Please design the pin on which a cart's guide roller turns. It stands upright in a fork of two steel plates, each 8 mm thick and 30 mm apart, with reamed 20 mm holes. The datum is the top face of the upper plate; the fork's lowest face is at −46. Between the plates sit two ball bearings of 20 mm bore, 12 mm wide, with a 4 mm spacer between them and shims outside.

The pin goes in from above. A sheet-metal tab hangs 6 mm over the fork, and the rail's ledge passes at −60. The roller takes up to 1.7 kN from the side. The pin must not turn in the fork or work its way out. We build 800 a year, for dry, dusty halls.

The pin is turned from C45 bar and zinc plated. A head 38 mm across and 3 mm high rests on the upper plate and leaves 3 mm under the tab.

Just below the head, a land of 20.04 mm presses into the upper plate, so the pin can't turn. The rest measures 19.96 mm and slides through bearings and lower plate.

A circlip groove starts at −46.5, which gives the fork 0.5 mm of play. The pin ends at −51, 9 mm above the ledge.

Bending is slight: each bearing passes 850 N at 11 mm from the middle of its plate, so 9.4 N m / 785 mm³ = 12 MPa. The bearings' bore sets the diameter, not strength.

CAD program (build123d, mm):

```python
"""Roller pin."""

from build123d import *

FIT = 0.04  # off the shaft, in a slip fit
FLOAT = 0.25  # at each end of a shaft or pin that lies between welded plates
PLATE_T = 8
FORK_GAP = 30
PIN_HEAD_D = 38
PIN_HEAD_H = 3
PIN_L = 51
B6004 = (20, 42, 12, 27)
CLIP = {20: (1.2, 19, 1.3, 2.6), 25: (1.2, 23.9, 1.3, 3), 30: (1.5, 28.6, 1.6, 3.5), 85: (3, 81.5, 3.15, 7.8), 52: (2, 55, 2.15, 4.7)}


def outline(points):
    with BuildSketch() as sketch:
        Polygon(*points, align=None)
    return sketch.sketch


def half_section(points):
    """Radius and height, for a revolve about z."""
    return Plane.XZ * outline(points)


PIN_R, PIN_GRIP = (B6004[0] - FIT) / 2, FORK_GAP + 2 * PLATE_T + 2 * FLOAT
PIN_LAND_R = (B6004[0] + FIT) / 2  # pressed into the upper fork plate, so that the pin can't turn
PIN_OUTSIDE = [(PIN_R - 1, -PIN_L), (PIN_R, 1 - PIN_L), (PIN_R, -PLATE_T), (PIN_LAND_R, 1 - PLATE_T), (PIN_LAND_R, 0),
               (PIN_HEAD_D / 2, 0), (PIN_HEAD_D / 2, PIN_HEAD_H - 1), (PIN_HEAD_D / 2 - 1, PIN_HEAD_H)]


def solid_section(outside):
    return half_section([(0, outside[0][1]), *outside, (0, outside[-1][1])])


def clip_groove(d, z, way):
    """The section of a circlip's groove, from z onward."""
    _, bottom, width, _ = CLIP[d]
    mouth = d / 2 + (1 if bottom < d else -1)
    return half_section([(bottom / 2, z), (mouth, z), (mouth, z + way * width), (bottom / 2, z + way * width)])


with BuildPart() as pin:
    revolve(solid_section(PIN_OUTSIDE), Axis.Z)
    revolve(clip_groove(20, -PIN_GRIP, -1), Axis.Z, mode=Mode.SUBTRACT)

result = pin.part
```
